- Four of these in a row carry one track beam from the side plate of a tracked mower.
- Datum: the plate's outer face, level with the middle of the side rail.
- The rail, 30 mm wide and 40 mm high, lies against the plate and runs past every piece.
- The beam's upright side stands 62.5 mm from the plate. It is flat from 45 mm below the datum to 7 mm above it; there its bend begins.
- Bump: 2.5 kN upward at the track's middle, 94 mm from the plate. A stone may put all of it on one piece.
- Track tension: up to 3.5 kN fore and aft on the beam, shared by the four.
- 3,200 a year, outdoors.

A flat rib of 5 mm S235, laser-cut, does this without a fold. It is a C that fits round the rail with 0.2 mm of play above and below. Arms 12 mm high reach back to the plate, so the rib can be welded to plate, rail and beam.

At the beam its edge is 39 mm high and stops 7 mm above the datum, where the beam's bend starts, so the weld lies on flat steel. If one rib takes the whole bump, 2.5 kN × 31.5 mm is 79 N m there: 62 MPa.

Fore and aft it is only 5 mm thick. Rail and beam hold both ends straight over 32.5 mm, so a quarter of 3.5 kN gives 14 N m and 88 MPa. The upper outer corner is cut away on a slope.

The part in FreeCAD (millimetres):

```python
"""Outrigger. A rib that is welded to side plate, rail and beam. Its origin lies on the plate, level with the rail's middle."""

import FreeCAD as App
import Part
from FreeCAD import Vector

TRACK_X = 395
BEAM_W = 63
BEAM_T = 4
BEAM_TOP = 150
OUTRIGGER_T = 5
OUTRIGGER_ARM = 12
PLATE_X = 296
PLATE_T = 5
CROSS = (30, 40)
TUBE_WALL = 2
RAIL_Z = 135

reach, half = TRACK_X - BEAM_W / 2 - PLATE_X - PLATE_T, CROSS[1] / 2 + OUTRIGGER_ARM
corners = [(0, -half), (reach, -half), (reach, BEAM_TOP - 2 * BEAM_T - RAIL_Z), (CROSS[0] + OUTRIGGER_ARM, half), (0, half)]
points = [Vector(x, y, -OUTRIGGER_T / 2) for x, y in corners]
rib = Part.Face(Part.makePolygon(points + points[:1])).extrude(Vector(0, 0, OUTRIGGER_T))
corner = Vector(CROSS[0] + OUTRIGGER_ARM, half, 0)
rib = rib.makeFillet(8, [e for e in rib.Edges if e.CenterOfMass.distanceToPoint(corner) < 1e-3])

width, height = 2 * CROSS[0], CROSS[1] + 0.4
tube = Part.makeBox(width, height, 2 * OUTRIGGER_T, Vector(-width / 2, -height / 2, -OUTRIGGER_T))
tube = tube.makeFillet(1.5 * TUBE_WALL, [e for e in tube.Edges if e.BoundBox.ZLength > OUTRIGGER_T])

result = rib.cut(tube)
Part.show(result)
```
